- Makes the hinged lid of a small dust bin airtight; the fan draws through the bin at 800 Pa.
- Bin rim: flat, 1.5 wide. In plan it is a 132 x 71 rectangle with corners of 6, plus a lobe 48 wide with a round end, standing 60 out of one long side on the centre line.
- Lid: flat underside with the same outline. A stiffening lip hangs from it, 3.2 inside the edge.
- Closed, lid and rim are 1 mm apart.
- Out of the robot, a small finger latch and two hinge pins are all that keeps the lid shut.
- Opened every few days, shaken out, sometimes rinsed. 50,000 a year.

The rim is nearly 500 mm long and the latch is small, so pressure has to be low: soft polyurethane foam. On a 1.5 mm rim, 5 kPa adds up to under 4 N, and the fan's suction pulls the lid down as well.

A thickness of 1.5 mm in the 1 mm gap gives a squeeze of a third. That takes up some warp in lid and rim.

The ring follows the lid's outline and is 3 mm wide. It covers the rim with as much again to spare on the inside, and still fits outside the lid's stiffening lip, which guides it while it is stuck on. It is cut in one piece on a steel-rule die, so there is no joint to leak. Sitting on the lid, it stays out of the way when the bin is tipped.

CAD program (build123d, mm):

```python
"""Lid gasket. Stuck under the lid's edge; the bin's rim squeezes it by a third"""

from build123d import *

DRAFT = 0.7  # degrees, the default of drafted(); the gasket itself is cut straight
BIN_X = 66
BIN_Y0 = -41
BIN_Y1 = 30
BIN_CORNER = 6
SHELF_R = 24
LID_GASKET_W = 3
LID_GASKET_T = 1.5
FAN_Y = 66


def panel(x0, x1, y0, y1, r=0.0):
    with BuildSketch() as sketch:
        with Locations(((x0 + x1) / 2, (y0 + y1) / 2)):
            RectangleRounded(abs(x1 - x0), abs(y1 - y0), r) if r else Rectangle(abs(x1 - x0), abs(y1 - y0))
    return sketch.sketch


def bar(start, end, width):
    """A strip with round ends from start to end."""
    with BuildSketch() as sketch:
        SlotCenterPoint((Vector(start) + Vector(end)) / 2, end, width)
    return sketch.sketch


def drafted(sketch, z0, z1, mode=Mode.ADD, draft=DRAFT, r=0.0):
    """Extrudes a sketch that lies at z0 to z1, narrowing on the way; r rounds its far end."""
    solid = extrude(sketch, abs(z1 - z0), taper=draft, mode=Mode.PRIVATE)
    if r:
        solid = solid.fillet(r, solid.faces().sort_by(Axis.Z)[-1].edges())
    add((solid if z1 > z0 else solid.mirror(Plane.XY)).moved(Pos(0, 0, z0)), mode=mode)


def straight(sketch, z0, z1, mode=Mode.ADD):
    drafted(sketch, z0, z1, mode, draft=0)


def lid_outline(grow):
    with BuildSketch() as sketch:
        add(panel(-BIN_X - grow, BIN_X + grow, BIN_Y0 - grow, BIN_Y1 + grow, BIN_CORNER + grow))
        add(bar((0, 0), (0, FAN_Y), 2 * (SHELF_R + grow)))
        fillet([v for v in sketch.vertices() if abs(v.Y - BIN_Y1 - grow) < 0.01 and abs(v.X) < BIN_X / 2], 0.5 - grow)
    return sketch.sketch


with BuildPart() as gasket:
    straight(lid_outline(0), 0, LID_GASKET_T)
    straight(lid_outline(-LID_GASKET_W), 0, LID_GASKET_T, Mode.SUBTRACT)

result = gasket.part
```
